- Front door of the hood over a wafer cassette. The operator opens it by hand for every lot and looks through it in between.
- Hood mouth: 540 wide, 458 high outside; the door covers it flush. Heights below are from its lower edge.
- Hinges at the right, on the door's side: leaves 30 high that need a flat strip 11.5 deep, centred 68 and 414 up.
- Magnet catch at lower left, 195 from the middle, 11.5 to 41.5 up. It pulls 20 N on a steel keeper fixed inside the door.
- Window pane 4 thick, bonded inside on tape 16 wide; clear view at least 190 x 300.
- Bow handle at the left, 120 between its M4 screws.
- Clean room, in full view; the surface should match mirror-finished panels.
- Two on each of 12 machines a year.

A flat sheet of this size would flex when pulled at one edge. I fold all four sides of a 1.5 mm sheet back by 19 mm into a shallow pan, which stiffens it and hides the cut edges. The right flange keeps 16 mm of flat behind its bend, enough for the hinge leaves to be welded on.

The sheet is mirror 304. A magnet doesn't hold that, so the keeper is a separate piece welded inside. The window's opening is 198 x 324 with corners of 18, which leaves 65 mm between pane and keeper. The pane is bonded behind it, so no screws mark the front.

Two holes of 4.5 take the handle, 35 mm from the free edge, where the pull has a long lever about the hinges.

Corner reliefs let the four flanges fold without tearing. Laser and brake make it without tools of its own, which suits 24 doors a year.

The model, in FreeCAD:

```python
"""Hood door."""

import math

import FreeCAD as App
import Part
from FreeCAD import Vector


def both(half, about=0):
    """The two places that lie half to each side."""
    return (about - half, about + half)


def grid(us, vs):
    return [(u, v) for u in us for v in vs]


CLEAR = {3: 3.4, 4: 4.5, 5: 5.5, 6: 6.6, 8: 9, 10: 11, 12: 13.5, 16: 18}
SKIN = 1.5
GRIP_L = 120
WINDOW_R = 18
HOOD_W, HOOD_Z = 540, (862, 1320)
DOOR_Y = (-414, -395)
DOOR_WINDOW = (both(99), (904, 1228))
DOOR_GRIP_AT = (-235, 1068)


def window(u, v, span, r):
    block = Part.makeBox(u[1] - u[0], v[1] - v[0], span[1] - span[0], Vector(u[0], v[0], span[0]))
    upright = [e for e in block.Edges if e.BoundBox.ZLength > (span[1] - span[0]) / 2]
    return block.makeFillet(r, upright)


def holes(d, span, at):
    return [Part.makeCylinder(d / 2, span[1] - span[0], Vector(u, v, span[0])) for u, v in at]


def folded(u, depth, t, span, axis, r=None):
    """Sheet from the brake: a channel along the axis, and its bends have the inside radius r, or one thickness."""
    r = r or t
    outer = r + t
    left, right = u[0] + outer, u[1] - outer  # centres of the bends
    slant = math.sqrt(0.5)

    def point(a, z):
        return Vector(span[0], a, z) if axis == "X" else Vector(a, span[0], z)

    def line(a, b):
        return Part.LineSegment(point(*a), point(*b)).toShape()

    def bend(centre, side, radius):
        return Part.Arc(
            point(centre + side * radius, outer),
            point(centre + side * radius * slant, outer - radius * slant),
            point(centre, outer - radius),
        ).toShape()

    edges = [
        line((u[0], depth), (u[0], outer)),
        bend(left, -1, outer),
        line((left, 0), (right, 0)),
        bend(right, 1, outer),
        line((u[1], outer), (u[1], depth)),
        line((u[1], depth), (u[1] - t, depth)),
        line((u[1] - t, depth), (u[1] - t, outer)),
        bend(right, 1, r),
        line((right, t), (left, t)),
        bend(left, -1, r),
        line((u[0] + t, outer), (u[0] + t, depth)),
        line((u[0] + t, depth), (u[0], depth)),
    ]
    section = Part.Face(Part.Wire(edges))
    length = span[1] - span[0]
    return section.extrude(Vector(length, 0, 0) if axis == "X" else Vector(0, length, 0))


def pan(u, v, depth, t, end_depth=None, r=None):
    """Sheet on z = 0 with four flanges folded up, and relieved corners."""
    ends, relief = end_depth or depth, t + (r or t)
    sides = folded(u, depth, t, (v[0] + relief, v[1] - relief), "Y", r)
    return sides.fuse(folded(v, ends, t, (u[0] + relief, u[1] - relief), "X", r)).removeSplitter()


def make_hood_door():
    """Lies on its face, so x runs to the left. y is the height over the floor: the door's lower edge lies at 862."""
    door = pan(both(HOOD_W / 2), HOOD_Z, DOOR_Y[1] - DOOR_Y[0], SKIN)
    door = door.cut(window(*DOOR_WINDOW, (0, SKIN), r=WINDOW_R))
    for hole in holes(CLEAR[4], (0, SKIN), grid([-DOOR_GRIP_AT[0]], both(GRIP_L / 2, DOOR_GRIP_AT[1]))):
        door = door.cut(hole)
    return door


result = make_hood_door()
Part.show(result)
```
